Inside the front end of a rectangular steel tube, something must carry a belt idler's shaft and move it to tension the belt. Datum: the shaft's axis and the tube's left inner wall, forward negative. The tube measures 19 × 44 mm inside, with 3 mm walls that may be 10 % thicker and inner corners of 1 mm radius, and ends at −40. The shaft's 31 mm collar lies against the left wall from outside; its 16 mm stem comes through a slot in that wall, projects 5 mm and has an M8 thread in its end; a slot in the right wall gives access to its screw. A fixed 8 mm cross pin stands 42 behind the shaft and 16 above it. Travel is 4 forward and 14 back. The belt pulls with up to 900 N, 18.5 mm to the left of that inner wall. One per machine, 40 a year.

The block slides in the tube, takes a jack screw and clamps the shaft. It is milled from S235, because the threads and the floor under the clamp screw carry the belt's pull, and zinc plated.

Its section is 17.8 × 43 mm with 1 mm chamfers, so it still slides where the walls are thick. It is 61 long, from −39 to 22. Moved back 14, it stays 2 mm short of the pin.

A 16 mm bore, 5.5 deep, locates the stem. The spare 0.5 mm makes the M8 screw clamp shaft, wall and block together instead of bottoming. Its head is sunk only 6 mm from the other side, within reach through the slot. That leaves a floor of 6.3 mm, which bears the full 29 kN of the machine's class 12.9 screws: 113 MPa in shear round the 13 mm head, where S235 bears 136. Sunk to the usual 8.5 mm, the head would leave 3.8 mm and 187 MPa. It stands 2 mm out of the block, up to 1.4 mm of it in the slot, which is 14 mm wide and clears it over the whole travel. An M8 × 16 screw has 9.2 mm of thread in the shaft.

The jack thread is M8, 16 mm above the shaft in line with the pin, and fills the rear 24 mm. The 9 mm hole ahead of it lets a key in from the tube's open end. Only 1 mm of metal remains above that hole.

CAD program (build123d, mm):

```python
"""Tension block. Slides in the tube's end and carries the idler's shaft. Origin: on its left face, on the shaft's axis."""

from build123d import *

X = Vector(1, 0, 0)
Y = Vector(0, 1, 0)
IN_FACE = (Align.CENTER, Align.CENTER, Align.MAX)
CLEARANCE = {3: 3.4, 4: 4.5, 5: 5.5, 6: 6.6, 8: 9.0}
COUNTERBORE = {3: 6.0, 4: 8.0, 5: 9.5, 6: 11.0, 8: 14.0}
SUNK = {3: 3.2, 4: 4.4, 5: 5.4, 6: 6.4, 8: 8.5}  # depth of a counterbore
LEAD_IN = 0.5
TUBE_WALL = 3
CORE_W, CORE_H, CORE_CHAMFER = 17.8, 43, 1  # slides into the tube, even with its walls 10 % thicker; the block is screwed against the left one
TENSION_Y = (-39, 22)
JACK_Z = 16
IDLER_STEM = (16, 8)
CLAMP_SUNK = 6  # leaves a floor of 6.3 for the screw's full preload; the head's top stands in the tube's slot


def facing(normal, points):
    """Places on a face, with z pointing out of the metal."""
    return [Plane(p, z_dir=normal).location for p in points]


def drilled(places, d, depth):
    with Locations(*places):
        Cylinder(d / 2, depth, align=IN_FACE, mode=Mode.SUBTRACT)


def coned(places, d, wide):
    with Locations(*places):
        Cone(d / 2, wide / 2, (wide - d) / 2, align=IN_FACE, mode=Mode.SUBTRACT)


def fitted_bore(places, d, depth):
    """A reamed or bored hole with its lead-in."""
    drilled(places, d, depth)
    coned(places, d, d + 2 * LEAD_IN)


def counterbored(places, size, through, sunk=None):
    drilled(places, CLEARANCE[size], through)
    drilled(places, COUNTERBORE[size], sunk or SUNK[size])


def chamfered_square(plane, w, h, corner, length, at=(0, 0)):
    with BuildSketch(plane) as outline:
        with Locations(at):
            Rectangle(w, h)
        chamfer(outline.vertices(), corner)
    extrude(outline.sketch, amount=length)


FRONT = Plane.XZ  # sketches in (x, z); it faces -y

length = TENSION_Y[1] - TENSION_Y[0]
with BuildPart() as p:
    chamfered_square(FRONT.offset(-TENSION_Y[1]), CORE_W, CORE_H, CORE_CHAMFER, length, (CORE_W / 2, 0))
    fitted_bore(facing(-X, [(0, 0, 0)]), IDLER_STEM[0], IDLER_STEM[1] - TUBE_WALL + 0.5)
    counterbored(facing(X, [(CORE_W, 0, 0)]), 8, CORE_W, CLAMP_SUNK)
    drilled(facing(-Y, [(CORE_W / 2, TENSION_Y[0], JACK_Z)]), 8, length)
    drilled(facing(-Y, [(CORE_W / 2, TENSION_Y[0], JACK_Z)]), CLEARANCE[8], length - 24)

result = p.part
```
